At a robot's elbow the forearm turns on a 50 mm pin between two ears, and this piece holds the pin's right end and sets the bearing. Measured from the elbow's middle plane, the tapered bearing's inner ring ends at 69 mm, and a grease ring and shim of 0.8 mm together lie on it. The ear runs from 73 to 121 mm with a 66 mm bore and a round outer face 124 mm across, and can be tapped 18 mm deep. The pin ends at 95.5 mm and has a grease way along its middle. It can only be put in sideways once the forearm hangs between the ears. The ear's share of the worst load is 19 kN across the pin. Make 300 a year.

The piece has to carry the pin and press on the bearing at the same time, so I turn it in one chucking from C45: a flange, and a sleeve that reaches through the ear. That way socket and sleeve run true to each other.

The sleeve is 51.2 mm long, from the ear's face at 121 to the shim at 69.8. Drawing up the flange then clamps the shim, whose thickness sets the preload. The socket takes the pin over almost 26 mm: 19,000 / (50 x 26) = 15 MPa, which is light.

The flange is 124 mm across and 14 thick, with six M8 screws on a 98 mm circle. The sleeve fits its bore closely, so two M5 threads in the flange let a fitter jack it off. A 5 mm hole through the middle leads grease to the pin, with an M6 thread for its plug.

The part in build123d (millimetres):

```python
"""Elbow cap."""

import math
from typing import NamedTuple
from build123d import *

UP = (0, 0, 1)
LEFT = (0, 1, 0)
FORE = (1, 0, 0)
LEAD = 0.5
SLIP = 0.04
PITCH = {3: 0.5, 4: 0.7, 5: 0.8, 6: 1, 8: 1.25, 10: 1.5, 12: 1.75, 16: 2, 20: 1.5}  # M20 is the fine thread of panel fittings
CLEAR = {3: 3.4, 4: 4.5, 5: 5.5, 6: 6.6, 8: 9, 10: 11, 12: 13.5, 16: 17.5}
SINK = {4: 8, 5: 10, 6: 11, 8: 15, 10: 18, 12: 20}
REAMED = 0.2


class Holes(NamedTuple):
    """A pattern of holes, entering the xy plane of place from its +z side."""
    place: Location
    spots: list
    d: float
    deep: float
    kind: str = "drill"  # drill, ream, tap or countersink
    through: bool = True
    sink: tuple = (0, 0)  # counterbore: across, deep
    point: float = 0  # the cone that the drill leaves, over its diameter


def at(point, way=UP, turn=0):
    """A place whose z points along way, and whose x points forward where it can."""
    way = Vector(way).normalized()
    ahead = Vector(LEFT) if abs(way.Y) < 1e-9 and abs(way.X) > 1e-9 else Vector(FORE) - way * way.X
    return Location(Plane(point, x_dir=ahead, z_dir=way)) * Rot(0, 0, turn)


def polar(r, angle, centre=(0, 0)):
    return (centre[0] + r * math.cos(math.radians(angle)), centre[1] + r * math.sin(math.radians(angle)))


def ring(r, count, start=0):
    return [polar(r, start + 360 * k / count) for k in range(count)]


def tapped(place, spots, size, deep, through=False):
    return Holes(place, spots, size, deep, "tap", through)


def clear(place, spots, size, deep, sunk=0):
    return Holes(place, spots, CLEAR[size], deep, sink=(SINK[size], sunk) if sunk else (0, 0))


def level(z, way=UP):
    return at((0, 0, z), way)


def chamfered(profile):
    """The corners (r, z) of a turned profile whose points may carry a chamfer as a third number."""
    points = []
    for before, here, after in zip(profile[-1:] + profile[:-1], profile, profile[1:] + profile[:1]):
        for other in (before, after) if len(here) > 2 else ():
            share = here[2] / math.dist(here[:2], other[:2])
            points.append((here[0] + (other[0] - here[0]) * share, here[1] + (other[1] - here[1]) * share))
        points += [here] if len(here) == 2 else []
    return points


def spun(profile):
    return Solid.revolve(Face(Wire.make_polygon([(r, 0, z) for r, z in chamfered(profile)])), 360, Axis.Z)


def turn(profile, place=Location(), mode=Mode.ADD):
    add(spun(profile).moved(place), mode=mode)


def stairs(steps, lead=0):
    """The profile of a stepped hole under z = 0."""
    profile, top = [(0, 0)], 0
    for across, deep in steps:
        profile += [(across / 2 + lead, 0), (across / 2, -lead)] if lead and not top else [(across / 2, -top)]
        profile.append((across / 2, -deep))
        top = deep
    return profile + [(0, -top)]


def drill(*patterns):
    for h in patterns:
        steps = [h.sink] * bool(h.sink[0]) + [(h.d, h.deep)]
        if h.kind == "tap" and not h.through:
            steps.append((h.d - PITCH[h.d], h.deep + 2 * PITCH[h.d]))
        if h.kind == "ream" and not h.through and not h.point:
            steps.append((h.d - REAMED, h.deep + 1))
        profile = stairs([(h.d, h.deep)], (h.sink[0] - h.d) / 2) if h.kind == "countersink" else stairs(steps)
        hole = spun([*profile[:-1], (0, profile[-1][1] - h.point * steps[-1][0])])
        add([hole.moved(h.place * Pos(*spot)) for spot in h.spots], mode=Mode.SUBTRACT)


def plain(profile, *patterns):
    """A turned piece with its holes."""
    with BuildPart() as piece:
        turn(profile)
        drill(*patterns)
    return piece.part


B32010 = (50, 80, 20)
ELBOW_FACE = (-121, 100)
ELBOW_SLEEVE, ELBOW_RING = 66, ring(49, 6, 30)


class Cap(NamedTuple):
    """A cap whose sleeve carries the pin and preloads the bearing's cone; z = 0 on its ear."""
    d: float
    thick: float
    sleeve: float
    long: float
    pin: float
    socket: float  # how deep the pin's bore is
    ring: list
    screw: int
    jacks: list = []  # tapped holes for pushing it off


ELBOW_Y = 70
GREASE_RING, SHIM = 0.3, 0.5  # between each cone and its cap; the shim is chosen for the preload
PACK = GREASE_RING + SHIM
ELBOW_CAP = Cap(124, 14, ELBOW_SLEEVE, -ELBOW_FACE[0] - ELBOW_Y + 1 - PACK, B32010[0], 26, ELBOW_RING, 8, ring(49, 2))


def cap_profile(c, top=None):
    return [(0, c.socket - c.long), (c.pin / 2, c.socket - c.long), (c.pin / 2, -c.long, LEAD), ((c.sleeve - SLIP) / 2, -c.long, LEAD), ((c.sleeve - SLIP) / 2, 0),
            (c.d / 2, 0, LEAD), (c.d / 2, c.thick, 1), *(top or [(0, c.thick)])]


def cap_holes(c):
    return clear(level(c.thick), c.ring, c.screw, c.thick)


def cap_taps(c):
    """The grease hole and the jacking holes."""
    floor = c.thick + c.long - c.socket
    return tapped(level(c.thick), [(0, 0)], 6, min(floor, 12), floor <= 12), tapped(level(c.thick), c.jacks, 5, c.thick, True)


ELBOW_CAP_WAY = Holes(level(ELBOW_CAP.thick), [(0, 0)], 5, ELBOW_CAP.thick + ELBOW_CAP.long - ELBOW_CAP.socket)

result = plain(cap_profile(ELBOW_CAP), cap_holes(ELBOW_CAP), ELBOW_CAP_WAY, *cap_taps(ELBOW_CAP))
```
